On a show figure made of appliance shapes, bright strips suggest charging contacts. They are dummies: no wire and no current.

Two go on the front of the head, a cylinder of 167.5 mm radius, in a plain band 30 mm high that holds both, one above the other. Two go on the front of the pelvis, where the radius is between 166 and 170 mm. All four should be the same piece. They lie on painted ABS.

They must stay bright in rain, must not catch a sleeve or a cleaning cloth, and should be seen from a few metres. 40 a year.

Bare stainless steel 304 stays bright outdoors without a coating that could wear off. I cut the strip from 0.5 mm sheet by laser and roll it to a 167.5 mm radius.

One radius serves both places. Over a strip 35 mm long, the difference between 167.5 and 170 mm opens a gap of less than 0.02 mm, which the glue fills.

The strip is 7 mm high, so two fit in the 30 mm band with space around each. At 0.5 mm it hardly stands proud of the paint, and tumbling takes the sharpness off its edges. With no load and no wiring it needs no holes or tabs; glue holds it.

The part in FreeCAD (millimetres):

```python
"""Contact. A dummy charging contact, curved about z."""

import math

import FreeCAD as App
import Part
from FreeCAD import Vector

CONTACT_L = 35
CONTACT_W = 7
CONTACT_T = 0.5
HEAD_R = 167.5
CONTACT_ARC = math.degrees(CONTACT_L / HEAD_R)


def polar(r, degrees, z=0):
    return Vector(r * math.cos(math.radians(degrees)), r * math.sin(math.radians(degrees)), z)


def band(inner, outer, arc, z=0):
    """A sector of a ring, centred on the front."""
    ends = [[polar(r, -90 + way * arc / 2, z) for way in (-1, 0, 1)] for r in (inner, outer)]
    return Part.Face(Part.Wire([
        Part.Arc(*ends[0]).toShape(),
        Part.LineSegment(ends[0][2], ends[1][2]).toShape(),
        Part.Arc(*reversed(ends[1])).toShape(),
        Part.LineSegment(ends[1][0], ends[0][0]).toShape(),
    ]))


contact = band(HEAD_R, HEAD_R + CONTACT_T, CONTACT_ARC, -CONTACT_W / 2)

result = contact.extrude(Vector(0, 0, CONTACT_W))
Part.show(result)
```
